A tracked carrier has a track unit at each corner. This plate joins one unit's axle and gearbox to the welded chassis. Positions are from the axle's centre.

- Gearbox on the inner face: 120 mm square, four M10 threads on a 106 mm circle at 45°.
- Axle housing on the outer face: 130 mm flange. Its 72 mm spigot passes through into the gearbox, which must centre it.
- Chassis rail: welded to the inner face, from 96 to 156 mm above the axle.
- Cross tie: 50 wide x 20 high, corner radius 5, centred 79 mm below; it runs right through.
- Bulkhead: welded to the inner face, its outer side 67 mm from the axle's centre line.
- An M10 bolt head 64 mm to one side and 126 mm up needs room for a 25 mm socket.
- Load: 630 N m bending it out of its plane, shared with tie and bulkhead.
- Outdoor use; 240 a year, one shape for all corners.

The plate has to locate a gearbox, pass a tie and weld to a rail, all in one plane. A flat S235 blank does that: the laser cuts every opening in one go, and the steel welds readily to the chassis before coating.

It is 6 mm thick and 134 mm wide, so its edge meets the bulkhead's outer side. Alone it would see 630,000 / (134 x 6² / 6) = 784 MPa, so it depends on the welds to tie, rail and bulkhead.

The centre hole is 72.4 mm, so the gearbox and not the plate centres the spigot. Four 11 mm holes pass the M10 screws. The tie's window is 0.4 mm larger than the tube.

Above the shoulders the plate narrows to 90 mm. This leaves 14 mm round the bolt's axis, enough for the socket. Both sides are cut alike, so one plate serves every corner. It reaches 148 mm up, which gives 52 mm of overlap on the rail.

The model, in CadQuery:

```python
"""Drive plate. Its neck leaves room for a socket on the bed bolt beside it."""

import cadquery as cq

CLEARANCE = {3: 3.4, 4: 4.5, 5: 5.5, 6: 6.6, 8: 9, 10: 11, 12: 13.5}
RIVET_NUT_HEAD = (13, 1.5)
BELT_OUTER_R = 105
IDLER_DROP = 237
AXLE_Z = BELT_OUTER_R + IDLER_DROP
DRIVE_PLATE_T = 6
DRIVE_PLATE_W, DRIVE_PLATE_NECK, DRIVE_PLATE_Z = 134, 90, (244, 445, 490)  # foot, shoulder, top
HOUSING_SPIGOT_D = 72
HOUSING_BOLT_R = 53
TIE_TUBE = (50, 20, 3, 5)
BOX_BOTTOM = 250
PAN_T = 1.5
TIE_BOTTOM = BOX_BOTTOM + PAN_T + RIVET_NUT_HEAD[1]
TIE_Z = TIE_BOTTOM + TIE_TUBE[1] / 2

foot, shoulder, top = (z - AXLE_Z for z in DRIVE_PLATE_Z)
half, neck = DRIVE_PLATE_W / 2, DRIVE_PLATE_NECK / 2
edge = [(half, foot), (half, shoulder), (neck, shoulder + half - neck), (neck, top)]

tie = (
    cq.Workplane("XY")
    .center(0, TIE_Z - AXLE_Z)
    .rect(TIE_TUBE[0] + 0.4, TIE_TUBE[1] + 0.4)
    .extrude(DRIVE_PLATE_T)
    .edges("|Z")
    .fillet(TIE_TUBE[3] + 0.2)
)

result = (
    cq.Workplane("XY")
    .polyline(edge + [(-x, y) for x, y in edge[::-1]])
    .close()
    .extrude(DRIVE_PLATE_T)
    .edges("|Z")
    .fillet(6)
    .faces(">Z")
    .workplane(origin=(0, 0, 0))
    .hole(HOUSING_SPIGOT_D + 0.4)
    .faces(">Z")
    .workplane(origin=(0, 0, 0))
    .polarArray(HOUSING_BOLT_R, 45, 360, 4)
    .hole(CLEARANCE[10])
    .cut(tie)
)
```
